The rear housing of an outdoor robot has a hatch in its flat right flank, 142 × 150 mm, which needs a bulging cover that also presents the controls. All positions are from the hatch's centre, forward and up. Three standoffs with M4 threads end 27 mm out from the flank, at (-111, -1), (-81, -58) and (82, -56). A charging socket, a start button and a key switch, each with an M16 barrel, sit at (-64, 47), (-21, 47) and (23, 47). They pass through a 3 mm backing plate inside the cover, held by M3 screws at (-77, 74), (25, 74), (-85, 16), (31, 0) and (40, 33). A rail runs along the flank 98 mm below, and the robot's body begins 115 mm ahead. The flank's front edge lies 113 mm ahead, and its lower edge, from 55 mm ahead on, 94 mm below; both are rounded 9 mm. The housing is unsealed: it drains, and holds only sealed units. Sun, rain and daily use by hand; 50 a year.

At 50 a year a shallow shell like this suits vacuum forming, which needs only a simple tool. ASA stands sunlight without paint.

Forming sets the shape: walls with 3 degrees of draft, 16 mm corners in the outline and a 7 mm radius round the outer face. The shell is 251 mm long with an arched top, so it covers the hatch and all three standoffs. It stays 2 mm above the rail and 3 mm behind the body.

The wall is drawn 2.8 mm thick; the sides come out thinner, as the sheet stretches there. The outer face rests on the standoffs. The open rim ends 0.3 mm short of the flank, so the screws clamp against metal and not against the rim. Over the flank's rounded edges the gap is wider: at the wall's inner face 2 mm at the front, and 5.6 mm along the front part of the foot, which hangs 2 mm below the flank. Rain can enter there; it runs out again at the foot, 18 mm below the hatch.

A jig places the holes: 16.5 mm for the three fittings, 4.5 mm for the standoffs and 3.4 mm for the backing plate, which stiffens the face against the push of a plug. The plate is held by the shell alone, and the fittings sit above the standoffs, so the shell carries the push to them; if it tips, its top rim meets the flank after 0.3 mm.

CAD program (FreeCAD, mm):

```python
"""Right pod: the cover over the hatch. X points forward, Y left and Z up; the hatch's centre is at (-413, -120, 420)."""

import FreeCAD as App
import Part
from FreeCAD import Vector
import math

CLEAR = {3: 3.4, 4: 4.5, 5: 5.5, 6: 6.6, 8: 9.0}  # ISO 273 medium
PANEL_HOLE = 16.5
HOUSE_HALF = 120
POD_DEPTH, POD_WALL, POD_X, POD_Z = 27, 2.8, (-552, -301), (324, 496, 535, 512)
POD_Y, SEAM = HOUSE_HALF + POD_DEPTH + POD_WALL, 0.3
POD_SCREWS = ((-524, 419), (-494, 362), (-331, 364))
SOCKET_AT = (-477, 467)
BUTTON_AT = (-434, 467)
KEY_AT = (-390, 467)
PLATE_SCREWS = ((-490, 494), (-388, 494), (-498, 436), (-382, 420), (-373, 453))
X, Y, Z = Vector(1, 0, 0), Vector(0, 1, 0), Vector(0, 0, 1)


def holes(points, side, d, depth):
    """Drills for holes from the pod's flank inwards."""
    return [Part.makeCylinder(d / 2, depth, Vector(x, side * POD_Y, z), Y * -side) for x, z in points]


def outline(y, inset):
    """The pod's rounded outline at y, drawn in by inset."""
    (rear, front), (foot, low, top, high) = POD_X, POD_Z
    radius = 16
    roof = Part.Circle(
        Vector(front, y, high), Vector((rear + front) / 2 + 10, y, top), Vector(rear, y, low)
    )
    centre, roof_radius = roof.Center, roof.Radius

    def under_roof(x):
        """The centre of a corner that touches the roof."""
        rise = math.sqrt((roof_radius - radius) ** 2 - (x - centre.x) ** 2)
        return Vector(x, y, centre.z + rise)

    rear_top, front_top = under_roof(rear + radius), under_roof(front - radius)
    # centre of each corner, and the directions to its two tangent points
    corners = (
        (Vector(rear + radius, y, foot + radius), X * -1, Z * -1),
        (Vector(front - radius, y, foot + radius), Z * -1, X),
        (front_top, X, (front_top - centre).normalize()),
        (rear_top, (rear_top - centre).normalize(), X * -1),
    )
    r = radius - inset
    arcs = [(c + a * r, c + (a + b).normalize() * r, c + b * r) for c, a, b in corners]
    edges = []
    for i, (start, middle, end) in enumerate(arcs):
        edges.append(Part.Arc(start, middle, end).toShape())
        following = arcs[(i + 1) % 4][0]
        if i == 2:
            peak = centre + Z * (roof_radius - inset)
            edges.append(Part.Arc(end, peak, following).toShape())
        else:
            edges.append(Part.LineSegment(end, following).toShape())
    return Part.Wire(edges)


def pod_skin(side, wall=0):
    """The outside of a pod, or, with a wall, the room inside it."""
    base, end = side * (HOUSE_HALF + SEAM), side * (POD_Y - wall)
    draw_in = abs(end - base) * math.tan(math.radians(3))  # draft
    skin = Part.makeLoft([outline(base, wall), outline(end, wall + draw_in)], True, True)
    rim = [e for e in skin.Edges if abs(e.CenterOfMass.y - end) < 0.01]
    return skin.makeFillet(7 - wall, rim)


def pod(side, *openings):
    shell = pod_skin(side).cut(pod_skin(side, POD_WALL))
    for spots, d in ((POD_SCREWS, CLEAR[4]), *openings):
        for drill in holes(spots, side, d, POD_WALL):
            shell = shell.cut(drill)
    return shell


result = pod(-1, ([SOCKET_AT, BUTTON_AT, KEY_AT], PANEL_HOLE), (PLATE_SCREWS, CLEAR[3]))
Part.show(result)
```
